Floor member of a six-legged positioning platform: 430 kg, plus 300 kg payload. We need 40 a year, for indoor use.

Datum: centre, x toward the first bearing block. Three blocks, 80 mm radially x 240 mm across, sit at radius 501 mm at 0, 120 and 240°, coplanar within 0.05 mm. Each has six M8 screws (±27 radially; 0 and ±107.5 across) and two 6 mm dowels (±107.5 across) standing out 10 mm; their spacing varies by 1 mm. Caps of 88 mm diameter, centred 45 mm above the seat and 50 mm to each side, overhang the block's outer end by 8.5 mm.

Floor anchors: M16, x at odd multiples of 75 mm, y at multiples of 150. A 300 mm assembly post passes through the centre. Three upright slings must clear an 800 mm square table overhead; their M20 eye bolts have 30 mm shanks and 12 mm of washers. Also provide for three M12 cable clamps and an M6 earth screw. Floor circle: 1,300 mm at most.

The base must hold three blocks in one plane and tie them to the floor. It is a disc laser-cut from 20 mm S235 plate, with only the seats and dowel slots milled.

Each seat is 93 x 246 mm and 1 mm deep. It runs on outward under the caps, whose lowest point is level with the plate's top. The seats' outer corners reach a radius of 563 mm, so the disc is 1,130 mm across. The centre hole is 310 mm and passes the post.

At each block one dowel enters a round hole. The other enters an 8 x 6.03 mm slot that points at the first, so the varying spacing does no harm.

There are 24 plain anchor holes of 18 mm. Three more grid places, at (-525, 0) and (225, ±450), are tapped M20; they lie at least 50 mm outside the table, and M16 anchors still pass. With 12 mm of washers, 18 mm of the eye bolt's shank engages and its tip stays 2 mm above the floor.

CAD program (build123d, mm):

```python
"""Base."""

import math
from build123d import *

LEAD_IN = 0.5  # chamfer at the mouths of the dowel holes and slots
SLIP = 0.03  # clearance of a dowel across its slot
PAIRS = (0, 120, 240)  # angles of the three blocks
LOWER_R = 406
BASE_D, BASE_HOLE, BASE_T, BASE_EDGE = 1130, 310, 20, 1
ANCHOR_D, ANCHOR_GRID = 18, 150  # for M16
ANCHOR_ROWS = {1: (1.5, 2.5), 2: (0.5, 1.5, 2.5), 3: (0.5, 1.5)}  # row: columns, mirrored both ways
LIFT_THREAD, LIFTS = 20, [(-3.5 * ANCHOR_GRID, 0), (1.5 * ANCHOR_GRID, 3 * ANCHOR_GRID), (1.5 * ANCHOR_GRID, -3 * ANCHOR_GRID)]
ANCHORS = [(sx * c * ANCHOR_GRID, sy * r * ANCHOR_GRID) for r, cs in ANCHOR_ROWS.items() for c in cs for sx in (1, -1) for sy in (1, -1)
           if (c, r) != (1.5, 3)]  # those four places lie under a block or are tapped
EYE_THREAD, EYES = 12, [(-450, 0), (300, 300), (300, -300)]
SEAT_L, SEAT_W, SEAT_R, SEAT_X, SEAT_DEPTH = 93, 246, 8.5, 3.5, 1  # three seats, milled coplanar within 0.05 and left bare under the blocks
SEAT_Z = BASE_T - SEAT_DEPTH
EARTH = [(-375, 360)]
BOLT_X, BOLT_Y = 27, 107.5
FOOT_BOLTS = [(sx * BOLT_X, sy * BOLT_Y) for sx in (1, -1) for sy in (1, -1)]
MIDDLE_BOLTS = [(BOLT_X, 0), (-BOLT_X, 0)]
BLOCK_DOWELS = [(0, BOLT_Y), (0, -BOLT_Y)]
BLOCK_DOWEL = 6
DOWEL_SEAT = 10
DOWEL_SLOT_L, DOWEL_SLOT_W, DOWEL_DEPTH = 8, BLOCK_DOWEL + SLIP, DOWEL_SEAT + 2
BLOCK_OFFSET = 95  # added to LOWER_R, gives the radius of the block's middle
LOWER_BLOCKS = [Rot(0, 0, a) * Pos(LOWER_R + BLOCK_OFFSET, 0, SEAT_Z) for a in PAIRS]


def spots(blocks, points):
    """Where these points of each block lie in plan."""
    return [tuple((block * Pos(*p)).position)[:2] for block in blocks for p in points]


def corners(profile):
    """The (radius, z) corners of a lathe profile of (diameter, z) or (diameter, z, chamfer)."""
    points, out = [Vector(p[0] / 2, p[1]) for p in profile], []
    for k, (point, given) in enumerate(zip(points, profile)):
        near = (points[k - 1], points[(k + 1) % len(points)])
        out += [point + (n - point).normalized() * given[2] for n in near] if len(given) > 2 else [point]
    return [(p.X, p.Y) for p in out]


def section(profile):
    """Half section of a round piece, to be revolved about z."""
    with BuildSketch(Plane.XZ) as sketch:
        with BuildLine():
            Polyline(corners(profile), close=True)
        make_face()
    return sketch.sketch


def slope(angle):
    return math.tan(math.radians(angle))


def bore(plane, points, *steps, lead_in=0, angle=45):
    """Cuts stepped holes of (diameter, depth) down from a plane."""
    profile, top = [(0, 0)], 0
    for d, depth in steps:
        profile += [(d, -top), (d, -depth)]
        top = depth
    if lead_in:
        profile[1:2] = [(steps[0][0] + 2 * lead_in, 0), (steps[0][0], -lead_in / slope(angle))]
    tool = Solid.revolve(section(profile + [(0, -top)]).face(), 360, Axis.Z)
    add([tool.moved(Location(plane) * Pos(*p)) for p in points], mode=Mode.SUBTRACT)


def top(z):
    return Plane.XY.offset(z)


BASE_BOLTS, BASE_DOWELS = spots(LOWER_BLOCKS, FOOT_BOLTS + MIDDLE_BOLTS), spots(LOWER_BLOCKS, BLOCK_DOWELS[:1])
BASE_DOWEL_SLOTS = [Plane(block * Pos(*BLOCK_DOWELS[1])) for block in LOWER_BLOCKS]


def dowel_slot(grown=0):
    with BuildSketch() as slot:
        SlotOverall(DOWEL_SLOT_L + 2 * grown, DOWEL_SLOT_W + 2 * grown, rotation=90)
    return slot.sketch


def dowel_slots(planes):
    """Cuts a slot with its lead-in down from each plane."""
    for plane in planes:
        extrude(plane * dowel_slot(), amount=-DOWEL_DEPTH, mode=Mode.SUBTRACT)
        loft([plane * dowel_slot(LEAD_IN), plane.offset(-LEAD_IN) * dowel_slot()], ruled=True, mode=Mode.SUBTRACT)


with BuildPart() as base:
    with BuildSketch():
        Circle(BASE_D / 2)
        Circle(BASE_HOLE / 2, mode=Mode.SUBTRACT)
        with Locations(*ANCHORS):
            Circle(ANCHOR_D / 2, mode=Mode.SUBTRACT)
    extrude(amount=BASE_T)
    chamfer([e for e in base.edges().group_by(Axis.Z)[-1] if e.radius > ANCHOR_D], BASE_EDGE)
    with BuildSketch(top(BASE_T)):
        with PolarLocations(LOWER_R + BLOCK_OFFSET + SEAT_X, len(PAIRS)):
            RectangleRounded(SEAT_L, SEAT_W, SEAT_R)
    extrude(amount=-SEAT_DEPTH, mode=Mode.SUBTRACT)
    bore(top(BASE_T), LIFTS, (LIFT_THREAD, BASE_T))
    bore(top(BASE_T), EYES, (EYE_THREAD, BASE_T))
    bore(top(BASE_T), EARTH, (6, BASE_T))
    bore(top(SEAT_Z), BASE_BOLTS, (8, SEAT_Z))
    bore(top(SEAT_Z), BASE_DOWELS, (BLOCK_DOWEL, SEAT_Z), lead_in=LEAD_IN)
    dowel_slots(BASE_DOWEL_SLOTS)

result = base.part
```
